A low stand carries an industrial robot arm. This part joins the stand's column to a concrete workshop floor.

Datum: the robot's vertical axis, x to the rear.

- Above it, welded on: a 70 mm high rectangular column, 350 mm (x) by 250 mm outside with 8 mm walls, centred at x = 35.
- On the column: a top plate of 460 × 410 mm, also centred at x = 35.
- Below: concrete, which takes M16 anchors. Their places are free.
- Worst load, in an emergency stop: a tipping moment of 5,000 N m in any direction. The arm and stand weigh 288 kg.
- Coolant and metal dust on the floor.
- 800 a year.

The tipping moment is the whole problem, so I spread the anchors well outside the column: eight 18 mm holes round a rectangle of 480 × 400 mm. Tipping sideways, a row of three shares 5,000 / 0.4 = 12.5 kN.

That row lies 75 mm outside the column's face. Counting only the 350 mm beside the column, a 20 mm plate sees 12,500 × 75 / (350 × 20² / 6) = 40 MPa, which mild steel bears easily and which keeps the foot stiff.

The plate is 540 × 460 mm, leaving 30 mm from each outer hole's centre to the edge. A 300 × 200 mm window inside the column saves about 9 kg and stays clear of the outer weld. Everything is a plain outline, so one laser cut makes it, holes included.

The top plate overhangs the middle anchor of each long side and ends only 10 mm from the other anchors' centres, so no socket fits on a nut from above. Studs must be set from a template before the stand is lowered, and their nuts turned from the side.

The model, in FreeCAD:

```python
"""Stand foot."""

import FreeCAD as App
import Part
from FreeCAD import Vector

CLEARANCE = {3: 3.4, 4: 4.5, 5: 5.5, 6: 6.6, 8: 9, 10: 11, 12: 13.5, 16: 18}
STAND_X = 35
STAND_FOOT, STAND_FOOT_T, STAND_WINDOW = (540, 460, 6, STAND_X), 20, (300, 200, 20, STAND_X)


def grid(xs, ys):
    return [(x, y) for x in xs for y in ys]


def oblong(width, height, radius, x=0, y=0):
    """A block as thick as the foot, centred on (x, y), with rounded upright edges."""
    block = Part.makeBox(width, height, STAND_FOOT_T, Vector(x - width / 2, y - height / 2, 0))
    upright = [e for e in block.Edges if e.BoundBox.ZLength > STAND_FOOT_T / 2]
    return block.makeFillet(radius, upright)


ANCHORS = grid((STAND_X - 240, STAND_X + 240), (-200, 0, 200)) + grid([STAND_X], (-200, 200))  # holes for the floor's anchors

window = oblong(*STAND_WINDOW)
holes = [Part.makeCylinder(CLEARANCE[16] / 2, STAND_FOOT_T, Vector(x, y, 0)) for x, y in ANCHORS]
piece = oblong(*STAND_FOOT).cut([window] + holes)

result = piece
Part.show(result)
```
